When a pool cleaner runs into a ladder or a step, this guard has to roll along it and lead the cleaner away. It turns on a 40 mm hose pipe that leans 49.5° to the floor, in a groove 38.4 mm in diameter and 7 mm wide with a 25° ramp on its upper side; from the groove's middle, which is 346 mm along the axis from a point 5 mm above the floor, a nut ends 39 mm below and the hose's spigot, at most 38.8 mm thick, begins 57 mm above. Owners push it on and pull it off by hand, and may lift the cleaner by its edge with 13 N along the axis. Nothing may stand higher than 420 mm above the floor; 30,000 a year, for sun and chlorinated water.

The guard is a wheel: a rim 321 mm across on three arched spokes. Even with a spoke uppermost it stays at about 378 mm above the floor.

The hub is open by about 50° between two spokes, so it can spring. Its inner bead, 38.9 mm in diameter, slips over the spigot and opens by 1.1 mm to pass the 40 mm pipe. It then drops into the groove with 0.25 mm of clearance a side, and ramps on both parts let a hand pull it off again. The hub is 41 mm long to limit tilt, and a bead stiffens each of its open ends.

Each spoke is a 3 mm skin with a rib beneath. Lifting at a spoke's end gives 13 N × 120 mm = 1.56 N m near the hub. On a section modulus of about 100 mm³ that is 16 MPa, about half of PP's yield.

The ring is injection moulded in two plates that part at the middle of the rim.

The part in CadQuery (millimetres):

```python
"""Deflector ring. A wheel on the hose pipe that rolls the cleaner off ladders and steps.
Z runs up the pipe's axis from the hub's lower end, which lies 16.4 mm below the middle of the pipe's groove."""

import math
import cadquery as cq

PIPE_R = 20
HUB_L = 41
HUB_R = 24.2
HUB_GAP = 50
TRACK_AT, TRACK_W, TRACK_DEPTH, TRACK_RAMP = 16.4, 7, 0.8, 25  # the hub's bead runs in a groove of the pipe, and pulls off over a ramp
RIM_R, RIM_AT, RIM_T, RIM_H, SPOKES = 158, 18, 5, 8.8, 3
DOME = [(21, 19.5), (38, 17.5), (55, 20.3), (72, 26), (90, 33), (112, 39.5), (126, 41), (141, 38), (152.5, 30.5), (158.8, 19.5)]  # top of the spokes: radius, height
DOME_UNDER = [(21, 16.5), (38, 14.5), (55, 17.2), (72, 22.8), (90, 29.8), (112, 36.5), (126, 38), (139.8, 35.3), (150.2, 28.5), (156.3, RIM_AT)]
SPOKE = [(18, 9), (45, 8), (75, 7.5), (100, 7.5), (118, 10.5), (131, 16.5), (140, 27), (144, 39), (144, 53), (141.5, 66), (138.3, 76), (136, 85)]  # along, half width
RIB_DEPTH, RIB_END = [10.5, 8, 7, 6.3, 5.5, 4.8, 4, 4], (154.6, 26, 24)  # of the rib under a spoke, at the dome's radii; its end in the wall
CREST = [(62, 21), (74, 29.3), (88, 36.6), (97, 38.2), (108, 37.2)]  # the ridge on a spoke's back


def slope(degrees):
    return math.tan(math.radians(degrees))


def turned(points):
    """A profile of (radius, height), revolved about Z."""
    return cq.Workplane("XZ").polyline(points).close().revolve(360, (0, 0, 0), (0, 1, 0))


TRACK_RISE = TRACK_DEPTH / slope(TRACK_RAMP)


def spoke_plans():
    """A spoke's outline below and above it; it narrows upward, for draft."""
    tip, plans = SPOKE[-1][1], []
    for z, grow in ((10, 0.4), (45, -0.4)):
        edge = [(x - grow * min(y / 30, 1), y + grow * max(1 - y / 50, 0)) for x, y in SPOKE]
        other = [(x, -y) for x, y in edge[::-1]]
        plans.append(
            cq.Workplane("XY", origin=(0, 0, z))
            .spline(edge)
            .lineTo(RIM_R + 12, tip + 18)
            .lineTo(RIM_R + 12, -tip - 18)
            .lineTo(*other[0])
            .spline(other)
            .close()
            .val()
        )
    return plans


middle = [((r + q) / 2, (a + b) / 2) for (r, a), (q, b) in zip(DOME, DOME_UNDER)]


def crest(y, lower):
    points = [(r, z - lower * (0 < k < len(CREST) - 1)) for k, (r, z) in enumerate(CREST)]
    return (
        cq.Workplane("XZ", origin=(0, y, 0))
        .spline(points)
        .lineTo(*middle[4])
        .lineTo(*middle[3])
        .close()
        .val()
    )


ribs = [(r, z + 1, z - depth) for (r, z), depth in zip(DOME_UNDER, RIB_DEPTH)] + [RIB_END]
rib_sections = [
    cq.Wire.makePolygon(
        [cq.Vector(r, -2.1, root), cq.Vector(r, -1.7, edge), cq.Vector(r, 1.7, edge), cq.Vector(r, 2.1, root)],
        close=True,
    )
    for r, root, edge in ribs
]
spoke = (
    cq.Workplane("XZ")
    .spline(DOME)
    .lineTo(*DOME_UNDER[-1])
    .spline(DOME_UNDER[::-1])
    .close()
    .revolve(80, (0, 0, 0), (0, 1, 0))
    .rotate((0, 0, 0), (0, 0, 1), -40)
    .intersect(cq.Workplane(obj=cq.Solid.makeLoft(spoke_plans())))
    .union(cq.Workplane(obj=cq.Solid.makeLoft(rib_sections)))
    .union(cq.Workplane(obj=cq.Solid.makeLoft([crest(-1.6, 1.2), crest(0, 0), crest(1.6, 1.2)], True)))
)

ring = turned([(0, 0), (HUB_R - 0.4, 0), (HUB_R, TRACK_AT), (HUB_R - 0.4, HUB_L - 0.6), (HUB_R - 1, HUB_L), (0, HUB_L)])
opening = -180 / SPOKES
# a bead stiffens each end of the hub
end_bead = turned([(0, 0.5), (1.9, 0.5), (2.2, TRACK_AT), (1.8, HUB_L - 1.5), (0, HUB_L - 1.5)]).translate((HUB_R - 0.6, 0, 0))
for way in (-1, 1):
    ring = ring.union(end_bead.rotate((0, 0, 0), (0, 0, 1), opening + way * (HUB_GAP / 2 + 5)))

rim = (
    cq.Workplane("XZ")
    .moveTo(RIM_R, RIM_AT)
    .ellipse(RIM_T / 2, RIM_H / 2)
    .revolve(360, (0, 0, 0), (0, 1, 0))
)
ring = ring.union(rim)
for k in range(SPOKES):
    ring = ring.union(spoke.rotate((0, 0, 0), (0, 0, 1), k * 360 / SPOKES))

bore, bead = PIPE_R + 0.3, PIPE_R - TRACK_DEPTH + 0.25
ring = ring.cut(
    turned([(0, 0), (bore + 0.8, 0), (bore + 0.2, 0.8), (bore, TRACK_AT - TRACK_W / 2 - 0.5),
            (bead + 0.06, TRACK_AT - TRACK_W / 2 + 0.7), (bead, TRACK_AT), (bead + 0.06, TRACK_AT + TRACK_W / 2 + 0.2),
            (bore, TRACK_AT + TRACK_W / 2 + 0.2 + TRACK_RISE), (bore + 0.3, HUB_L), (0, HUB_L)])
)


def wedge(z, half):
    near, far = 5, HUB_R + 3
    return (
        cq.Workplane("XY", origin=(0, 0, z))
        .polyline([(near, -near * slope(half)), (far, -far * slope(half)), (far, far * slope(half)), (near, near * slope(half))])
        .close()
        .val()
    )


# open between two spokes, so that it springs over the pipe
gap = cq.Solid.makeLoft([wedge(-1, HUB_GAP / 2 + 0.8), wedge(TRACK_AT, HUB_GAP / 2), wedge(HUB_L + 1, HUB_GAP / 2 + 1.1)], True)
ring = ring.cut(cq.Workplane(obj=gap).rotate((0, 0, 0), (0, 0, 1), opening))

result = ring
```
